One screw on a pair of snips does two jobs: it pins a blade's tail in its handle, and it is the post that the latch hooks onto. Heights are from the handle's outer face.

- Handle: a channel 11.2 mm wide overall, with 6.2 mm holes through two 2 mm cheeks. The 7 mm tail between them has a 6.1 mm hole and must turn freely.
- Latch: a plate 1.5 mm thick, its underside at 2.9 mm. Its notch seats on a 7.4 mm round and must not lift off.
- Fastened by an M5 lock nut (ISO 7040) on the far side, tightened hard.
- Driven with a No. 2 cross bit.
- Loads: 1.7 kN across the tail, 24 N from the latch.
- Used outdoors; 100,000 a year.

The nut has to be tight while the tail stays free, so the screw needs a shoulder for the nut to stop against. The 6 mm shank is 11.4 mm long, 0.2 mm more than the handle's width. The tail's 1.7 kN is shared by two shear planes, about 30 MPa each.

Above the handle the shank steps up to a 7.4 mm collar for the latch. Its length is 2.9 + 1.5 + 0.5 = 4.9 mm, so the latch swings in with half a millimetre to spare. The 9.5 mm domed head overhangs the collar by about 1 mm all round and keeps the plate from lifting off.

The steps suit cold heading in 23MnB4, hardened to class 10.9 and nickel plated. A groove at the end of the shoulder lets the M5 thread run out, so the nut seats squarely. The cross recess has a small cone at its floor for the bit's point.

The model, in CadQuery:

```python
"""Catch screw, head up. z = 0 is the underside of the head, 4.9 mm above the handle's outer face."""

import math

import cadquery as cq

PLAY = 0.1
BLADE_T = 7
SHEET = 2
CHANNEL = BLADE_T + 2 * PLAY
WIDTH = CHANNEL + 2 * SHEET
UPPER_Z = BLADE_T / 2
STAGGER = SHEET + PLAY  # this handle sits so much lower than the one that carries the latch
LOWER_Z = UPPER_Z - STAGGER
LATCH_T = 1.5
WASHER_GAP = 0.8
LATCH_Z = UPPER_Z + WIDTH / 2 + WASHER_GAP
SCREW_D = 5
THREAD_L = 8
PIN_D, END_PLAY = 6, 0.2
HEAD_D, HEAD_RIM, HEAD_H = 9.5, 1.2, 3.2
CROSS_L, CROSS_W, CROSS_DEPTH = 4.8, 1.1, 2.5  # the wings take the whole taper of an ISO 4757 No. 2 bit, but their ends are upright
CROSS_CORE, CROSS_POINT = 1.1, 0.6  # radius and depth of the cone that the bit's point seats in
CATCH_D, CATCH_GAP = 7.4, 0.5  # the collar that the latch hooks round, and the room over the latch
CATCH_L = LATCH_Z + LATCH_T + CATCH_GAP - (LOWER_Z + WIDTH / 2)
CATCH_END = CATCH_L + WIDTH + END_PLAY
CATCH_SHANK = [(CATCH_D / 2, 0), (CATCH_D / 2, -CATCH_L), (PIN_D / 2, -CATCH_L), (PIN_D / 2, -CATCH_END)]
RELIEF_W, RELIEF_DEPTH, POINT = 1.2, 0.6, 0.6  # the groove that a thread runs out into, and the chamfer at its tip


def cross():
    return (
        cq.Workplane("XY")
        .box(CROSS_L, CROSS_W, CROSS_DEPTH, centered=(True, True, False))
        .union(cq.Workplane("XY").box(CROSS_W, CROSS_L, CROSS_DEPTH, centered=(True, True, False)))
        .edges("|Z")
        .edges(cq.selectors.BoxSelector((-CROSS_W, -CROSS_W, 0), (CROSS_W, CROSS_W, CROSS_DEPTH)))
        .chamfer(0.5)
    )


def threaded_end(shoulder, size, length):
    """The corners (r, z) of a thread that follows a shoulder at this z: relief groove, thread and point."""
    r, start, end = size / 2, shoulder - RELIEF_W, shoulder - length
    return [(r - RELIEF_DEPTH, shoulder), (r - RELIEF_DEPTH, start), (r, start), (r, end + POINT), (r - POINT, end), (0, end)]


def screw_blank(shank):
    """A screw without its recess, whose plain shank runs through these corners (r, z), from the head down."""
    rise = HEAD_H - HEAD_RIM
    dome_r = ((HEAD_D / 2) ** 2 + rise**2) / (2 * rise)
    half_angle = math.asin(HEAD_D / 2 / dome_r) / 2
    dome_mid = (dome_r * math.sin(half_angle), HEAD_H - dome_r * (1 - math.cos(half_angle)))
    return (
        cq.Workplane("XZ")
        .moveTo(0, HEAD_H)
        .threePointArc(dome_mid, (HEAD_D / 2, HEAD_RIM))
        .polyline(
            [(HEAD_D / 2, 0), *shank, *threaded_end(shank[-1][1], SCREW_D, THREAD_L)],
            includeCurrent=True,
        )
        .close()
        .revolve(360, (0, 0, 0), (0, 1, 0))
        .edges("%CIRCLE")
        .filter(lambda e: abs(e.radius() - HEAD_D / 2) < 0.01)
        .fillet(0.4)
    )


shank = CATCH_SHANK

floor_z = HEAD_H - CROSS_DEPTH
point = cq.Solid.makeCone(0, CROSS_CORE, CROSS_POINT, pnt=cq.Vector(0, 0, floor_z - CROSS_POINT))

result = screw_blank(shank).cut(cross().translate((0, 0, floor_z))).cut(cq.Workplane(obj=point))
```
